Two curved knives close round a tree stem and strip its branches as it is pulled down through them. This part is the blade of the left, upper one.

- It joins a hub of 72 mm diameter whose upright axis lies 178 mm to the side of the stem's axis and 68 mm behind the stem's rear face. The hub turns through 106°.
- A level rib, 20 mm thick and cut to suit, backs the blade. Its underside is the height datum.
- A fixed deck lies 134 mm above the datum.
- The opposite knife is a mirror image set 122 mm lower, and crosses beneath on thin stems.
- Stems measure 80 to 500 mm.
- Branches meet the upper edge with up to 25 kN. The closing moment reaches 3.9 kNm.
- Grit, frost and sap; 300 a year.

The edge has to stay sharp in grit, so the blade is 15 mm wear plate of 450 HB. It is laser cut, rolled, and then milled to its edge.

The inner radius is 265 mm, just over the 250 mm of the thickest stem. The curve covers 129°, about 600 mm of blade, so it reaches well round the stem. A straight root of 12 mm gives the weld to the hub some length.

The upper edge is bevelled on the outside only. The cutting line therefore lies on the bark, with a 30° edge and a land of 1.5 to 2 mm that resists chipping. The first 50 mm from the hub stay square, and the bevel runs in over the next 75 mm.

The blade is 142 mm high at the root, where the closing moment is largest, and falls to a low point at the tip. The lower edge also rises by 14 to 22 mm along the outer part. Together these let two blades 142 mm high cross although they are only 122 mm apart.

CAD program (CadQuery, mm):

```python
"""Left upper blade. z = 0 is its lower edge at the root, 34 below the rib's underside; the hub's axis stands at x = 316, y = 0."""

from math import cos, degrees, hypot, radians, sin, tan
import cadquery as cq


def polar(r, angle, about=(0, 0)):
    return about[0] + r * cos(radians(angle)), about[1] + r * sin(radians(angle))


PLATE_T = 15
UPPER_R = 265
UPPER_SWEEP = 129
BEVEL, LAND = 60, 1.5
UPPER_BLADE_H = 142
ROOT_L = 12


def section(*corners):
    """A half section (radius, z) to revolve about z."""
    return cq.Workplane("XZ").polyline(corners).close()


def rolled(r, t, sweep, z0, z1, lead):
    """Plate rolled about z from the x axis on, after a straight lead."""
    corners = (r, z0), (r + t, z0), (r + t, z1), (r, z1)
    plate = section(*corners).revolve(sweep, (0, 0), (0, 1))
    return plate.union(section(*corners).extrude(lead))


def trimmed(plate, r, t, rows):
    """Cuts a rolled plate's edges to rows (distance along its inner face, z0, z1); a lead has negative distances."""
    wires = []
    for s, z0, z1 in rows:
        if s > 0:
            place = cq.Location((0, 0, 0), (0, 0, 1), degrees(s / r))
        else:
            place = cq.Location((0, s, 0))
        corners = (r - 8, z0), (r + t + 8, z0), (r + t + 8, z1), (r - 8, z1)
        wire = cq.Wire.makePolygon([cq.Vector(x, 0, z) for x, z in corners], close=True)
        wires.append(wire.moved(place))
    return plate.intersect(cq.Workplane(obj=cq.Solid.makeLoft(wires)))


def eased(s, *stations):
    """The value at s on a line that eases from each (s, value) to the next."""
    for (a, p), (b, q) in zip(stations, stations[1:]):
        if s < b:
            f = max(s - a, 0) / (b - a)
            return p + (q - p) * f * f * (3 - 2 * f)
    return stations[-1][1]


def steps(a, b, n=24):
    return [a + (b - a) * k / n for k in range(n + 1)]


SLOPE = tan(radians(BEVEL))
UPPER_BEVEL = (polar(58, 54), 300, -35, -1, 36, 150)


def bevel_z(bevel, point):
    centre, r, z, rise, first, _ = bevel
    dx, dy = point[0] - centre[0], point[1] - centre[1]
    c, s = cos(radians(first)), sin(radians(first))
    x, y = dx * c + dy * s, dy * c - dx * s
    return z + rise * SLOPE * ((hypot(x, y) if y > 0 else x) - r)


def bevelled(plate, bevel, wide=130, run_out=300):
    centre, r, z, rise, first, last = bevel
    wedge = (r, z), (r + rise * wide, z + wide * SLOPE), (r, z + wide * SLOPE)
    for cut in (
        section(*wedge).revolve(last - first, (0, 0), (0, 1)),
        section(*wedge).extrude(run_out),
    ):
        plate = plate.cut(cut.rotate((0, 0, 0), (0, 0, 1), first).translate((*centre, 0)))
    return plate


def make_left_upper_blade():
    length = UPPER_R * radians(UPPER_SWEEP)
    edge = lambda s: bevel_z(UPPER_BEVEL, polar(UPPER_R + LAND, degrees(s / UPPER_R)))
    top = lambda s: min(UPPER_BLADE_H, edge(s)) - max(0, 30 - abs(UPPER_BLADE_H - edge(s))) ** 2 / 120  # the edge blends into the root
    rows = [
        (s, eased(s, (40, 0), (200, 16), (460, 14), (length, 22)), top(s))
        for s in steps(-ROOT_L - 3, length + 3)
    ]
    blade = rolled(UPPER_R, PLATE_T, UPPER_SWEEP, -5, UPPER_BLADE_H + 5, ROOT_L)
    blade = trimmed(blade, UPPER_R, PLATE_T, rows)
    return bevelled(blade, UPPER_BEVEL)


result = make_left_upper_blade()
```
